An industrial motor must show its ratings where a fitter can read them from above. The plate goes on the flat top of the painted aluminium housing, on a plain strip 71 mm wide and 195 mm long between two bands of grooves. The housing may reach 90 °C and gets coolant splash. It must not be drilled for the plate, since a bore with the winding lies below. The works needs 2,000 plates a year.

With no drilling allowed, the plate is bonded on and needs no holes. It is 86 x 54 mm, so it leaves more than 8 mm of the plain strip on each side, and the adhesive lies on a flat face instead of across grooves.

The sheet is 5052-H32 aluminium, 0.6 mm thick. It expands with the aluminium housing, so heating to 90 °C hardly shears the bond. The outline is cut by laser, which needs no tool of its own at this number. The corners have a 2 mm radius, so that they do not catch a cloth or start to peel. Tumbling takes off the burr, and a dark blue anodised layer protects the face against coolant. Anodising alone would leave the plate blank, with no ratings for the fitter to read. So a laser marks them in the blue layer, where they stand out light, before the plate is bonded on. It is set to bleach the dye and leave the layer whole, so that the marks keep out coolant too.

The model, in build123d:

```python
"""Nameplate."""

from build123d import *

PLATE_L = 86
PLATE_W = 54
PLATE_T = 0.6
PLATE_R = 2


def outline(corners, plane=Plane.XY):
    """A face through corners (x, y) or (x, y, radius)."""
    if sum(a[0] * b[1] - a[1] * b[0] for a, b in zip(corners, corners[1:] + corners[:1])) < 0:
        corners = corners[::-1]
    with BuildSketch(plane) as face:
        Polygon(*[c[:2] for c in corners], align=None)
        for x, y, *radius in corners:
            if radius and radius[0]:
                fillet(face.vertices().sort_by_distance((x, y, 0))[0], radius[0])
    return face.sketch


def oblong(length, width, radius):
    return [(a * length / 2, b * width / 2, radius) for a, b in ((1, 1), (-1, 1), (-1, -1), (1, -1))]


with BuildPart() as plate:
    extrude(outline(oblong(PLATE_L, PLATE_W, PLATE_R)), PLATE_T)  # the ratings, marked by laser in the blue layer, have no depth

result = plate.part
```
